Between the top of a robot's moving bumper and the fixed front panel above it there is an open step, which a part on the bumper must close so that nobody sees or reaches inside. Seen from the robot's vertical axis with the bumper out, the bumper's 2.5 mm skin ends at 94 mm height with its face 271 mm ahead, and a 12 mm bar behind its middle 276 mm ends level with it; the panel's lower edge is at 101.5 mm height with its face 260 mm ahead, and both follow a front about 440 mm wide with corners near R 85. The bumper moves back 10 mm and must not rub on the panel, its ends lie 195.5 mm ahead, its skin is white ABS, and 200 robots are built a year.

There are 7.5 mm between bumper and panel, and the strip has to slide in that gap. A thickness of 6 mm, with a thin glue line, leaves about 1.3 mm under the panel.

It is flat with a curved outline, so I cut it from ABS sheet with a router; a form or mould would buy nothing. ABS bonds well to the skin and to the bar behind it, which gives a wider glue face than the skin's 2.5 mm edge over the middle 276 mm. Round the corners, for some 120 mm at each end, that edge alone holds the strip.

The outer edge is flush with the bumper's face, except over its four hollows. The inner edge runs parallel to the panel, 252 mm ahead of the axis in the middle, so it reaches 8 mm in under the panel's face with the bumper out. Pushed in, it only goes deeper, and no gap opens. The underside is plain. A groove across it, 18 mm wide and 4 mm deep, that ran right through to the inner edge would leave a slot of 18 x 4 mm through which one can see inside, though no finger enters.

CAD program (FreeCAD, mm):

```python
"""Bumper brim. Ahead is -y. With the bumper out, the origin lies 13 ahead of the robot's vertical axis, level with the brim's underside."""

import math
import FreeCAD as App
import Part
from FreeCAD import Vector

BODY_PLAN = (239, 262, 88, 1200, 2500)
SEAM_Y = 184  # the side panels end here
BUMPER_AHEAD, BUMPER_INSET, BUMPER_GAP = 13, 4, 1.5
BRIM_T = 6
BRIM_UNDER = 10
BUMPER_TRAVEL = 10  # the switches open after 1.5; the rest stops the robot from the 0.1 m/s at which it nears an obstacle
SIDES = (-1, 1)
UP = Vector(0, 0, 1)


def corner(a, b, r, side, end):
    """Centre of a plan's corner."""
    x = y = 0
    for _ in range(20):
        x = a - side + math.sqrt((side - r) ** 2 - y ** 2)
        y = b - end + math.sqrt((end - r) ** 2 - x ** 2)
    return x, y


def plan(sizes, inset=0, y=0):
    """A square with crowned sides and round corners, drawn in by inset."""
    a, b, r, side, end = sizes
    cx, cy = corner(*sizes)
    centre = Vector(cx, cy, 0)
    to_p = (centre - Vector(a - side, 0, 0)).normalize()
    to_q = (centre - Vector(0, b - end, 0)).normalize()
    to_m = (to_p + to_q).normalize()
    p, m, q = (centre + d * (r - inset) for d in (to_p, to_m, to_q))
    edges = []
    for s in SIDES:
        for points in (
            ((s * p.x, -s * p.y), (s * (a - inset), 0), (s * p.x, s * p.y)),
            ((s * p.x, s * p.y), (s * m.x, s * m.y), (s * q.x, s * q.y)),
            ((s * q.x, s * q.y), (0, s * (b - inset)), (-s * q.x, s * q.y)),
            ((-s * q.x, s * q.y), (-s * m.x, s * m.y), (-s * p.x, s * p.y)),
        ):
            edges.append(Part.Arc(*(Vector(u, v + y, 0) for u, v in points)).toShape())
    return Part.Face(Part.Wire(edges))


BUMPER_END = SEAM_Y + BUMPER_TRAVEL + BUMPER_GAP - BUMPER_AHEAD

outer = plan(BODY_PLAN, BUMPER_INSET).extrude(UP * BRIM_T)
inner = plan(BODY_PLAN, BRIM_UNDER, y=BUMPER_AHEAD).extrude(UP * BRIM_T)
a, b = BODY_PLAN[:2]
ahead = Part.makeBox(2 * a, b, BRIM_T, Vector(-a, -BUMPER_END - b, 0))
brim = outer.common(ahead).cut(inner)

result = brim
Part.show(result)
```
